Main grip of a hand drill, which also stores spare bits up to 6 × 93 mm. Measure back from its front face.

A knurled 8 mm steel rod enters 23 mm, with 7 mm grooves at 10 to 12.5 and 16 to 18.5 mm. Its front end is later pressed into the drill's frame by a ram that reaches in from the rear, through the room for bits, so its rear end must stay bare. The crank sweeps 17 mm above the axis over the first 12 mm.

A cap, 32.6 mm across at its shoulder, closes the rear. Its skirt is 29.3 mm across, with two opposite prongs 38.5 and 33.5 mm long. Between them it is only 4 mm long, and bits may pass there into the cap. On the long prong a 7.8 mm button, 12 mm from the shoulder, springs out to 15.5 mm radius. The cap must fit one way only.

The palm needs 30 to 40 mm. Loads: 150 N push, 100 N pull, 100 N across at 66 mm. Damp; 20,000 a year.

I mould polypropylene straight round the rod, so knurl and grooves lock without glue or screws. The side load presses the plastic on the rod with about 8 MPa, which it can bear.

The outline starts with a 26.8 mm flange, necks to 22 mm under the crank and swells to 36 mm in the palm, with ten shallow flutes. The body is 115 mm long. The neck would be a thick lump, so four pockets core it from the front, leaving a sleeve round the rod and four ribs.

The magazine runs from 23 mm to the rear end and widens from 17 to 27.4 mm, so its core draws out. That is 92 mm, and the longest bits reach a little into the cap. At the mouth a recess copies the cap's skirt. Its unequal prongs fit only one way, and the step hides their edge from the bits. Two keels, 2 mm wide, keep bits off the prongs' points. The button snaps into an 8.4 mm hole, dished for a fingertip.

The model, in CadQuery:

```python
"""Handle."""

import cadquery as cq
from math import radians, sin, tan

HEEL = 45.6
HEEL_BOSS = 0.8
HEEL_PLAY = 0.6
POCKET_OUT = HEEL + HEEL_BOSS + HEEL_PLAY
BORE_D = 8
RUN = 0.06
BALL_D = 7
TAIL_X = 25
DRILL_POINT = radians(59)  # half the angle of a drill's point
BORE_END = TAIL_X - BALL_D / 2 * (1 + 1 / sin(DRILL_POINT))
HANDLE_X, HANDLE_L, FLANGE_R, SEAM_R = 66.5, 115, 13.4, 16.3
HANDLE_SIDE = [(3, FLANGE_R), (8, 11.7), (14, 11.1), (24, 12.3), (41, 15.2), (61, 17.2), (85, 18.1), (101, 17.6), (HANDLE_L, SEAM_R)]
HANDLE_FLUTES, HANDLE_FLUTE_R, HANDLE_FLUTE_PATH = 10, 11, [(22, 12.2), (56, 15.9), (90, 17.1)]
ROD_GRIP, NECK_CORE = 23, [(0, 6.2), (19, 6.5), (19, 8.3), (0, 8.6)]
MAGAZINE = [(ROD_GRIP, 8.5), (42, 12), (62, 13.2), (HANDLE_L, 13.7)]  # takes jobber bits to 6 x 93
KEEL_W, KEEL_L, KEEL_R = 2, 50, 9.5
BUTTON_X = 12
BUTTON_HOLE_D = 8.4
DISH_Z = 15.2
SKIRT_L, SKIRT_OPPOSITE, SKIRT_SHORT = 38.5, 33.5, 4  # at the button, opposite it, and in the two notches between
SKIRT_R = 14.65
SKIRT_DRAFT = 0.45
NOTCH_W, NOTCH_MOUTH, PRONG_POINT = 6, 18, 10
SKIRT_PLAY = 0.15
RIM_PLAY = 0.6
RIM_LAND = 0.5
JOURNAL_R, KNURL_R = (BORE_D - RUN) / 2, (BORE_D + 0.02) / 2
ROD_X = BORE_END + (JOURNAL_R - 1) / tan(DRILL_POINT)  # the rod's front end, pressed home to the bottom of the frame's bore
ROD_L, ROD_STEP = HANDLE_X + ROD_GRIP - ROD_X, POCKET_OUT + 1.5 - ROD_X
ROD = [(JOURNAL_R - 1, 0), (JOURNAL_R, 1.2), (JOURNAL_R, ROD_STEP), (KNURL_R, ROD_STEP + 0.3), (KNURL_R, ROD_L - 0.5), (KNURL_R - 0.5, ROD_L)]
ROD_GROOVE_D, ROD_GROOVE_W, ROD_GROOVES = 7, 2.5, (ROD_L - 13, ROD_L - 7)


def flute(path, radius):
    """Cutter for a round-ended flute whose bottom follows an arc through three points of the XZ plane."""
    bottom = cq.Workplane("XZ").moveTo(*path[0]).threePointArc(path[1], path[2])
    arc = bottom.val()
    outward = [(arc.positionAt(u) - arc.arcCenter()).normalized() for u in (0, 1)]
    start, end = [
        cq.Plane(arc.positionAt(u) + outward[u] * radius, outward[u], arc.tangentAt(u))
        for u in (0, 1)
    ]
    tip = cq.Workplane(end).sphere(radius, angle1=0, angle2=90)
    return cq.Workplane(start).circle(radius).sweep(bottom).union(tip)


def pin(outline):
    """A round piece along Z, from its outline as (radius, height)."""
    return (
        cq.Workplane("XZ")
        .polyline([(0, outline[0][1]), *outline, (0, outline[-1][1])])
        .close()
        .revolve(360, (0, 0, 0), (0, 1, 0))
    )


def make_handle_rod():
    rod = pin(ROD)
    # grooves that the handle's plastic fills
    for z in ROD_GROOVES:
        groove = (
            cq.Workplane("XY", origin=(0, 0, z))
            .circle(BORE_D)
            .circle(ROD_GROOVE_D / 2)
            .extrude(ROD_GROOVE_W)
        )
        rod = rod.cut(groove)
    return rod


def handle_body():
    handle = (
        cq.Workplane("XY")
        .moveTo(0, 0)
        .lineTo(0, FLANGE_R - 1.6)
        .threePointArc((1, FLANGE_R - 0.1), HANDLE_SIDE[0])
        .spline(HANDLE_SIDE[1:], includeCurrent=True)
        .lineTo(HANDLE_L, 0)
        .close()
        .revolve(360, (0, 0, 0), (1, 0, 0))
    )
    cutter = flute(HANDLE_FLUTE_PATH, HANDLE_FLUTE_R)
    for k in range(HANDLE_FLUTES):
        handle = handle.cut(cutter.rotate((0, 0, 0), (1, 0, 0), 360 * k / HANDLE_FLUTES))
    button_hole = pin([
        (BUTTON_HOLE_D / 2, 0),
        (BUTTON_HOLE_D / 2, DISH_Z),
        (BUTTON_HOLE_D / 2 + 2.5, DISH_Z + 4),
    ])
    return handle.cut(button_hole.translate((HANDLE_L - BUTTON_X, 0, 0)))


def prong(length, play, end_play):
    """Half of the skirt's outline: its point and flanks steer the bits into the notches."""
    tip, notch = -length - end_play, -SKIRT_SHORT - end_play
    half = (
        cq.Workplane("XZ")
        .polyline([
            (0, 0), (0, SEAM_R), (tip, SEAM_R), (tip, SKIRT_R - SKIRT_DRAFT - RIM_LAND - end_play),
            (tip + PRONG_POINT, NOTCH_MOUTH / 2 - play), (notch, NOTCH_W / 2 - play), (notch, 0),
        ])
        .close()
        .extrude(SEAM_R, both=True)
    )
    plan = (
        cq.Workplane("XY")
        .polyline([(tip, 0.4), (tip, -0.4), (0, tip), (0, -tip)])
        .close()
        .extrude(SEAM_R)
    )
    return half.intersect(plan)


def scoop(play=0, end_play=0):
    """The cap's skirt, solid: two prongs hold it square; their lengths differ, so that it goes home one way round only."""
    opposite = prong(SKIRT_OPPOSITE, play, end_play).rotate((0, 0, 0), (1, 0, 0), 180)
    cone = pin([(SKIRT_R + play, 0), (SKIRT_R + play - SKIRT_DRAFT, SKIRT_L + 1.5)])
    return (
        prong(SKIRT_L, play, end_play)
        .union(opposite)
        .intersect(cone.rotate((0, 0, 0), (0, 1, 0), -90))
    )


def magazine():
    """The room for bits; a step in its wall hides the skirt's rim from them."""
    room = (
        cq.Workplane("XY")
        .polyline([(HANDLE_L, 0), *MAGAZINE[::-1], (ROD_GRIP, 0)])
        .close()
        .revolve(360, (0, 0, 0), (1, 0, 0))
        .union(scoop(SKIRT_PLAY, RIM_PLAY).translate((HANDLE_L, 0, 0)))
    )
    # keels keep them to either side of the skirt's points
    keel_z = (KEEL_R + SEAM_R) / 2
    keels = (
        cq.Workplane("YZ", origin=(ROD_GRIP, 0, 0))
        .pushPoints([(0, keel_z), (0, -keel_z)])
        .rect(KEEL_W, SEAM_R - KEEL_R)
        .extrude(KEEL_L, taper=0.5)
    )
    return room.cut(keels)


def neck_pockets():
    """Four pockets, open to the front, core out the neck."""
    pockets = (
        cq.Workplane("XY")
        .polyline(NECK_CORE)
        .close()
        .revolve(360, (0, 0, 0), (1, 0, 0))
    )
    for plane in ("XY", "XZ"):
        rib = (
            cq.Workplane(plane)
            .polyline([(0, -1.2), (ROD_GRIP, -1.5), (ROD_GRIP, 1.5), (0, 1.2)])
            .close()
            .extrude(SEAM_R, both=True)
        )
        pockets = pockets.cut(rib)
    return pockets


def rod_in_handle():
    return make_handle_rod().rotate((0, 0, 0), (0, 1, 0), 90).translate((ROD_X - HANDLE_X, 0, 0))


result = handle_body().cut(magazine()).cut(neck_pockets()).cut(rod_in_handle())
```
